One end of a robot's hip line needs a cover that carries the controller board and the supply lead's inlet. From the hip line on its outer face (x across, y up), the opening is 59.6x62.1 mm centred on y -2.75, with M2 threads 2.4 mm deep at x ±26, y -30 and 24.5, in corner lugs that reach in to x ±22.8, y -26.8 and 21.3, and an 8x4 mm tab at x 14, y -33.5; the servo, 36 mm wide with its back 12 mm deep, has M2.5 threads in its top at y 11.25, at x ±15.5, 16 mm deep, and a rack 6.5 mm deep at x -20 to -27 pulls it up or down with 122 N and pushes back with 45 N at y -24. The 35 mm wide board lies 6 mm deep, from y -22 to 10.5, with a 13 mm wide neck up to y 22, M2 holes at x ±13.5, y 6.5 and a 12.8x5.4 mm plug on the hip line; a bracket outside, at x ±12.5, y 1, can pull with 40 N; five yearly.

Everything hangs from one plate, so that board and inlet come away with the cover. The skin is 0.8 mm, stiffened by ribs between two cheeks. The cheeks carry ledges that hold the servo's rear by its top threads against the rack's pull, and a pad 0.3 mm behind the rack takes the 45 N.

Two 6 mm tall posts with inserts hold the board at its holes, and a fin supports it near each end. A sleeve 5 mm deep surrounds the plug with 0.2 mm of play on each side, so that a sideways knock goes into the cover and not into the solder joints. The bracket's pull goes into two bosses with inserts, each tied by a rib to the sleeve and to a cheek. The ledges' inner corners are cut off to clear the board. The cover is ABS, printed solid on its outer face, with posts, cheeks and sleeve upright.

The model, in CadQuery:

```python
"""Board cover. It carries the board; a sleeve steadies the tether's inlet, and two ribbed bosses take the bracket of its clamp."""

import math
import cadquery as cq

PLAY = 0.3  # round the housing's tab, and behind the rack
SEAT_PLAY = 0.2  # beside a bought part
LEAD_IN = 0.4
RIB_T = 1.6
M2_CLEAR = 2.4
M25_CLEAR = 2.8
M2_CSK_D = 4.7
M2_INSERT = 3
INSERT_L = 4
SERVO_SIDE = 36
SERVO_NOSE = 11.25  # from each axis to the end next to it
AXIS_OFFSET = 24  # from the hip axis to the slide axis
SERVO_FRONT = -22
SERVO_BACK = SERVO_FRONT + SERVO_SIDE
SERVO_TOP = SERVO_NOSE
SERVO_SCREW_PITCH = 31
SERVO_SCREW_Y = (SERVO_SCREW_PITCH / 2, -SERVO_SCREW_PITCH / 2)
TOP_SCREW_X = 10
HORN_PROUD = 2
HORN_BOSS_H = 2
SERVO_SHIFT = HORN_PROUD + HORN_BOSS_H + SEAT_PLAY  # it goes along the housing so far behind its seat
HOUSING_W = 52
BACK = HOUSING_W / 2
LUG_T = 6  # the cover's screws end 0.9 inside these lugs
GUARD_GAP = 0.5
CHEEK_Y = SERVO_SIDE / 2 + SEAT_PLAY
PINION_W = 7.4
PINION_Y = SERVO_SIDE / 2 + HORN_PROUD
RACK_OUT = PINION_Y + PINION_W
RACK_BACK = BACK - LUG_T - GUARD_GAP
COVER_SCREW_Y, COVER_SCREW_Z, COVER_EDGE = 26, (-30, 24.5), 3.5
COVER_SCREWS = [(way * COVER_SCREW_Y, z) for z in COVER_SCREW_Z for way in (1, -1)]
COVER_W, COVER_L, COVER_MID = 2 * (COVER_SCREW_Y + COVER_EDGE), COVER_SCREW_Z[1] - COVER_SCREW_Z[0] + 2 * COVER_EDGE, sum(COVER_SCREW_Z) / 2
COVER_SKIN, COVER_EAR_T = 0.8, 2.4
COVER_T = 5
KEY_AT, KEY_SIZE = (14, COVER_MID - COVER_L / 2), (8, 4)  # a tab of the housing in a notch: a cover fits one way only
FRAME_H = BACK - SERVO_BACK - SERVO_SHIFT
YOKE_H, YOKE_L = BACK - RACK_BACK - PLAY, 5  # a greased pad behind the mesh takes the pinion's side force off the rack
LEDGE_T, LEDGE_X, LEDGE_FOOT = 3, 5.5, 3  # the ledge from which the servo's rear hangs
LEDGE_PAD_T, LEDGE_PAD_Y = 4.2, 11.5  # it is thicker under the screws
MR30_W = 12.8
MR30_T = 5.4
TRUNK_Z = SERVO_TOP + LEDGE_T + MR30_T / 2
PASS_W = MR30_W + 1
BOARD_Y = (-22, 10.5)
NECK_END = TRUNK_Z + 5
NECK_RELIEF = 1.5
BOARD_HOLES = ((-13.5, 6.5), (13.5, 6.5))
BOARD_STANDOFF, POST_D, REST_L = 6, 6.5, 2.5
BRACKET_HOLES = ((-12.5, 1), (12.5, 1))


def prism(plane, points, start, end):
    """A polygon on the plane, drawn out along its normal from start to end."""
    return cq.Workplane(plane).workplane(offset=start).polyline(points).close().extrude(end - start)


def cover_plate():
    """The plate: the skin under z = 0, with Y up, an ear for each screw, the rack's yoke, and two cheeks
    with the ledges that hold the servo's rear, close to where the rack pulls."""
    low, high = COVER_SCREW_Z
    reach, top = BACK - LEDGE_X, SERVO_TOP + LEDGE_PAD_T
    ears = [(y - math.copysign(RIB_T, y), z - math.copysign(RIB_T / 2, z)) for y, z in COVER_SCREWS]
    plate = (
        cq.Workplane("XY")
        .pushPoints([(0, COVER_MID)])
        .rect(COVER_W, COVER_L)
        .extrude(-COVER_SKIN)
        .pushPoints(ears)
        .rect(2 * (COVER_EDGE + RIB_T), 2 * COVER_EDGE + RIB_T)
        .extrude(-COVER_T)
    )
    for way in (1, -1):
        plate = plate.union(prism("YZ", [(low - COVER_EDGE, 0), (low - COVER_EDGE, -COVER_T), (low, -FRAME_H), (SERVO_TOP - LEDGE_FOOT, -reach), (top, -reach), (high + COVER_EDGE, -COVER_T), (high + COVER_EDGE, 0)], way * CHEEK_Y, way * (CHEEK_Y + RIB_T)))
        for inner, thick in ((PASS_W / 2, LEDGE_T), (LEDGE_PAD_Y, LEDGE_PAD_T)):
            plate = plate.union(prism("XZ", [(way * inner, 0), (way * inner, -reach), (way * CHEEK_Y, -reach), (way * CHEEK_Y, 0)], -SERVO_TOP, -SERVO_TOP - thick))
    near, far = -AXIS_OFFSET - YOKE_L / 2, -AXIS_OFFSET + YOKE_L / 2
    plate = plate.union(prism("YZ", [(near, 0), (near, LEAD_IN - YOKE_H), (near + LEAD_IN, -YOKE_H), (far - LEAD_IN, -YOKE_H), (far, LEAD_IN - YOKE_H), (far, 0)], -CHEEK_Y, -RACK_OUT))
    # pockets for the housing's lugs
    pockets = (
        cq.Workplane("XY", origin=(0, 0, -COVER_EAR_T))
        .pushPoints(COVER_SCREWS)
        .rect(2 * COVER_EDGE, 2 * COVER_EDGE)
        .extrude(-COVER_T)
    )
    plate = plate.cut(pockets).faces(">Z").edges().chamfer(LEAD_IN)
    notch = (
        cq.Workplane("XY")
        .pushPoints([KEY_AT])
        .rect(KEY_SIZE[0] + 2 * PLAY, KEY_SIZE[1] + 2 * PLAY)
        .extrude(-COVER_SKIN)
    )
    servo_holes = (
        cq.Workplane("XZ", origin=(0, top, 0))
        .pushPoints([(y, TOP_SCREW_X - BACK) for y in SERVO_SCREW_Y])
        .circle(M25_CLEAR / 2)
        .extrude(LEDGE_PAD_T)
    )
    return (
        plate.cut(notch)
        .pushPoints(COVER_SCREWS)
        .cskHole(M2_CLEAR, M2_CSK_D, 90, depth=COVER_EAR_T)
        .cut(servo_holes)
    )


cover = cover_plate()
for way in (1, -1):  # the ledges' corners clear the radii at the board's neck
    corner = way * PASS_W / 2
    cover = cover.cut(prism("XY", [(corner, SERVO_TOP), (corner + way * NECK_RELIEF, SERVO_TOP), (corner, SERVO_TOP + NECK_RELIEF)], LEDGE_X - BACK, -COVER_SKIN))
cover = (
    cover.pushPoints([(0, BOARD_HOLES[0][1])] + [(0, z) for z in COVER_SCREW_Z])
    .rect(2 * CHEEK_Y, RIB_T)
    .extrude(-(COVER_T - 1))
    .pushPoints(BOARD_HOLES)
    .circle(POST_D / 2)
    .extrude(-BOARD_STANDOFF)
)
for rib, end in zip(COVER_SCREW_Z, (BOARD_Y[0] + REST_L, NECK_END - REST_L)):  # both ends of the board rest on fins
    cover = cover.union(prism("YZ", [(rib, 0), (rib, -BOARD_STANDOFF), (end, -BOARD_STANDOFF), (end, 0)], -RIB_T / 2, RIB_T / 2))
cover = (
    cover.pushPoints([(0, 0)])
    .rect(MR30_W + 2 * RIB_T, MR30_T + 2 * RIB_T)
    .extrude(-COVER_T)
    .pushPoints([(0, BRACKET_HOLES[0][1])])
    .rect(2 * CHEEK_Y, RIB_T)
    .extrude(-COVER_T)
    .pushPoints(BRACKET_HOLES)
    .circle(POST_D / 2)
    .extrude(-COVER_T)
    .pushPoints(BRACKET_HOLES)
    .hole(M2_INSERT, COVER_T)
)
mouth = (
    cq.Workplane("XY", origin=(0, 0, -COVER_T))
    .rect(MR30_W + 2 * (SEAT_PLAY + LEAD_IN), MR30_T + 2 * (SEAT_PLAY + LEAD_IN))
    .extrude(LEAD_IN, taper=45)
)
inlet = cq.Workplane("XY").rect(MR30_W + 2 * SEAT_PLAY, MR30_T + 2 * SEAT_PLAY).extrude(-COVER_T)
inserts = (
    cq.Workplane("XY", origin=(0, 0, -BOARD_STANDOFF))
    .pushPoints(BOARD_HOLES)
    .circle(M2_INSERT / 2)
    .extrude(INSERT_L)
)

result = cover.cut(mouth).cut(inlet).cut(inserts)
```
